A servo nods a robot's head. Its output disc sits sunk in a bore of the fixed arm, and the head's sheet-metal bracket has to be driven from outside that arm. The datum is the disc's outer face.

- Disc: 20 mm diameter, four M2 threads 5 mm deep on a 16 mm circle, and a central pilot 8 mm across that stands out 2 mm.
- Arm: bore 21 mm, outer face 5 mm beyond the datum.
- Bracket: 2 mm sheet, with matching 2.4 mm holes. It must run at least 4 mm clear of the arm.
- Screws of stock lengths go through from the bracket's side.
- Torque: 0.6 N m in use, 1.5 N m at the current limit.
- Volume: 20 a year.

The bracket must start at least 9 mm from the disc. I choose 10 mm: an M2 x 16 screw then passes 2 mm of sheet and 10 of spacer, and has 4 mm left for the disc's thread.

The outside is 20 mm, like the disc, and turns in the 21 mm bore with 0.5 mm to spare all round. That allows bright aluminium bar, parted off, faced and drilled, with no turning of the outside. A central 8.1 mm hole clears the pilot and centres the spacer on it. The four screw holes are 2.2 mm, closer than the bracket's, because only 0.9 mm of wall remains outside them.

At 1.5 N m each screw sees 1.5/0.008/4 = 47 N across, which the clamped faces share.

The model, in FreeCAD:

```python
"""Horn spacer."""

import math
import FreeCAD as App
import Part
from FreeCAD import Vector

HORN_D = 20
HORN_T = 2
HORN_CIRCLE = 16
HORN_PILOT = (8, 2)
HORN_HOLE = 2.2
YOKE_GAP = 84
CHEEK_Y = 54


def sin(degrees):
    return math.sin(math.radians(degrees))


def cos(degrees):
    return math.cos(math.radians(degrees))


def circle(diameter, count, start=0):
    return [Vector(diameter / 2 * cos(start + k * 360 / count), diameter / 2 * sin(start + k * 360 / count), 0) for k in range(count)]


HORN_SCREWS = circle(HORN_CIRCLE, 4, 45)

high = CHEEK_Y - YOKE_GAP / 2 - HORN_T
spacer = Part.makeCylinder(HORN_D / 2, high)
spacer = spacer.makeChamfer(0.3, [e for e in spacer.Edges if isinstance(e.Curve, Part.Circle)])
bores = [Part.makeCylinder(HORN_HOLE / 2, high, p) for p in HORN_SCREWS]
bores.append(Part.makeCylinder((HORN_PILOT[0] + 0.1) / 2, high))
spacer = spacer.cut(bores)

result = spacer
Part.show(result)
```
